- Reservoir that feeds a hydraulic chamber by gravity. The fitter reads the level from outside; it must hold 100 cm³ or more of mineral oil.
- Datum: the outlet's centre on the cup's flat back face. Behind is a spacer 58 x 12.7 mm, centred there, with an O-ring of 6 x 1.5 mm round a Ø4 hole.
- Two M5 screws, 22 mm to each side of the datum, hold the cup through the spacer at 2 N m.
- The cylinder's wall is 19 mm behind the back face.
- The lid is 41 x 72 mm, centred 10 mm in front of the back face, on a soft 1 mm gasket. It has M3 screws on 31 x 62 mm.
- Room: 40 mm to the front, 45 mm to each side, 130 mm up.
- 1,500 a year; some money for tooling.

Seeing the level asks for a clear part, and at this volume a mould pays for it. I use copolyester with 3 mm main walls and 1° of draft. The body rises to 103.5 mm above the outlet; a mean inside area of about 18 cm² over 94 mm gives roughly 170 cm³.

The lid screws need nuts, which must not sit in the oil. So the body's corners are hollowed by flutes, and 12.5 mm high lugs at the rim carry the screws, with hexagon seats for M3 nuts underneath. Pockets in the lugs keep them from being thick lumps.

A foot 14 mm deep drops below the body. Its flat back seals on the spacer, and a stepped well inside leads down to the outlet. The screw holes are 7 mm, for steel sleeves that take the M5 clamping load, as the plastic would creep under it. The mould parts at the rim; slides form the foot's back, its holes and the screw seats.

The part in CadQuery (millimetres):

```python
"""Oil cup."""

import math
import cadquery as cq

CLEAR = {3: 3.4, 4: 4.5, 5: 5.5, 8: 9}
FEED_D = 4
CUP_SCREW_Y = 22
LIMITER_OD = 7
CUP_X, CUP_DEEP, CUP_WIDE, CUP_R, CUP_WALL, DRAFT, PIN_DRAFT = -10, 41, 72, 4, 3, 1, 0.6
CUP_FLOOR, CUP_RIM, FLUTE_R = 6.5, 103.5, 11.5
LUG_H, LUG_INSET, LUG_WALL, LUG_POCKET = 12.5, 5, 2, 8
FOOT_DEEP, FOOT_WIDE, FOOT_Z, FOOT_R, FOOT_SEAT, FOOT_CORE = 14, 59, -11.5, 6, 10, 7.5
WELL_WIDE, FOOT_SKIN, LIP_R, LIP_Z = 32, 5.6, 16, -1
LID_NUT_AF, LID_NUT_H = 5.5, 2.4
CORNERS = [(1, 1), (-1, 1), (-1, -1), (1, -1)]
LID_XY = [(i * (CUP_DEEP / 2 - LUG_INSET), j * (CUP_WIDE / 2 - LUG_INSET)) for i, j in CORNERS]
X = cq.Vector(1, 0, 0)
Z = cq.Vector(0, 0, 1)


def cup_plan(inset=0, fluted=False):
    """The cup's outline, drawn in by inset; the flutes in its corners make room for the lid's nuts."""
    plan = cq.Sketch().rect(CUP_DEEP - 2 * inset, CUP_WIDE - 2 * inset)
    if fluted:
        plan = plan.rarray(CUP_DEEP, CUP_WIDE, 2, 2).circle(FLUTE_R + inset, mode="s").reset()
    return plan.vertices().fillet(CUP_R / 2 if fluted else CUP_R).reset()


def foot_plan(deep, wide):
    """A rounded rectangle in the middle of the foot."""
    return cq.Sketch().push([(-FOOT_DEEP / 2, 0)]).rect(deep, wide).reset().vertices().fillet(2).reset()


def drafted(plan, x, z, depth):
    """The plan placed at x and z and carried down by depth, narrowing by the draft."""
    solids = []
    for face in plan:
        top = face.outerWire().moved(cq.Location((x, 0, z)))
        bottom = top.offset2D(-depth * math.tan(math.radians(DRAFT)), "intersection")[0]
        solids.append(cq.Solid.makeLoft([top, bottom.moved(cq.Location((0, 0, -depth)))]))
    return cq.Workplane().newObject(solids)


def core_pin(d, h, point, way):
    """A moulded hole that widens from d along way."""
    top = d / 2 + h * math.tan(math.radians(PIN_DRAFT))
    return cq.Workplane(obj=cq.Solid.makeCone(d / 2, top, h, cq.Vector(*point), way))


def cup_room():
    """The inside of the cup, with the stepped well in its foot and the pockets in its lugs."""
    floor, step = CUP_FLOOR + CUP_WALL, FOOT_SKIN
    room = drafted(cup_plan(CUP_WALL, fluted=True), CUP_X, CUP_RIM, CUP_RIM - floor)
    for deep, wide, top, bottom in (
        (FOOT_DEEP - 2 * CUP_WALL + 1, FOOT_WIDE - 2 * CUP_WALL, floor, step),
        (FOOT_DEEP - 2 * CUP_WALL, WELL_WIDE, step, FOOT_Z + CUP_WALL),
    ):
        room = room.union(drafted(foot_plan(deep, wide), 0, top, top - bottom))
    pockets = (
        cq.Sketch()
        .rarray(CUP_DEEP, CUP_WIDE, 2, 2)
        .circle(FLUTE_R)
        .reset()
        .face(cup_plan(LUG_WALL), mode="i")
    )
    return room.union(drafted(pockets, CUP_X, CUP_RIM, LUG_POCKET))


cup = drafted(cup_plan(fluted=True), CUP_X, CUP_RIM, CUP_RIM - CUP_FLOOR)
cup = cup.union(drafted(cup_plan(), CUP_X, CUP_RIM, LUG_H))

# foot
foot = (
    foot_plan(FOOT_DEEP + 1, FOOT_WIDE)
    .push([(CUP_X, 0)])
    .face(cup_plan(2, fluted=True), mode="i")
    .reset()
)
cup = cup.union(drafted(foot, 0, CUP_FLOOR, CUP_FLOOR - FOOT_Z))

# its lower corners are round
rounded = (
    cq.Workplane("XY")
    .box(2 * CUP_DEEP, FOOT_WIDE, 3 * FOOT_R, centered=(True, True, False))
    .edges("|X")
    .fillet(FOOT_R)
)
corners = (
    cq.Workplane("XY")
    .box(2 * CUP_DEEP, CUP_WIDE, FOOT_R, centered=(True, True, False))
    .cut(rounded)
    .translate((0, 0, FOOT_Z))
)
cup = cup.cut(corners)

# lip
lip = (
    cq.Workplane("YZ", origin=(0, 0, LIP_Z))
    .moveTo(-LIP_R, 0)
    .threePointArc((0, -LIP_R), (LIP_R, 0))
    .close()
    .extrude(-CUP_WALL)
)
cup = cup.union(lip)

# the flat back that seals on the spacer
back = (
    cq.Workplane("XY")
    .box(CUP_DEEP, CUP_WIDE, CUP_RIM, centered=(False, True, False))
    .translate((0, 0, CUP_FLOOR - CUP_RIM))
)
cup = cup.cut(back).cut(cup_room())

# cored out under the screws
cores = (
    cq.Sketch()
    .push([(-FOOT_DEEP / 2, j * CUP_SCREW_Y) for j in (1, -1)])
    .rect(FOOT_DEEP - 2 * CUP_WALL, FOOT_CORE)
    .reset()
    .vertices()
    .fillet(1.5)
    .reset()
)
cup = cup.cut(
    cq.Workplane("XY", origin=(0, 0, FOOT_Z)).placeSketch(cores).extrude(-FOOT_Z - FOOT_SKIN, taper=DRAFT)
)

for x, y in LID_XY:
    cup = cup.cut(core_pin(CLEAR[3], LUG_H, (CUP_X + x, y, CUP_RIM - LUG_H), Z))
sockets = (
    cq.Workplane("XY", origin=(CUP_X, 0, CUP_RIM - LUG_H))
    .pushPoints(LID_XY)
    .polygon(6, (LID_NUT_AF + 0.2) / math.cos(math.pi / 6))
    .extrude(LID_NUT_H)
)
cup = cup.cut(sockets)

for j in (1, -1):
    cup = cup.cut(core_pin(LIMITER_OD, FOOT_DEEP, (-FOOT_DEEP, j * CUP_SCREW_Y, 0), X))
seats = (
    cq.Workplane("YZ", origin=(-FOOT_DEEP, 0, 0))
    .pushPoints([(j * CUP_SCREW_Y, 0) for j in (1, -1)])
    .circle(FOOT_SEAT / 2)
    .extrude(-1)
)
cup = cup.cut(seats)
cup = cup.cut(cq.Workplane("YZ").circle(FEED_D / 2).extrude(-2 * CUP_WALL))

result = cup
```
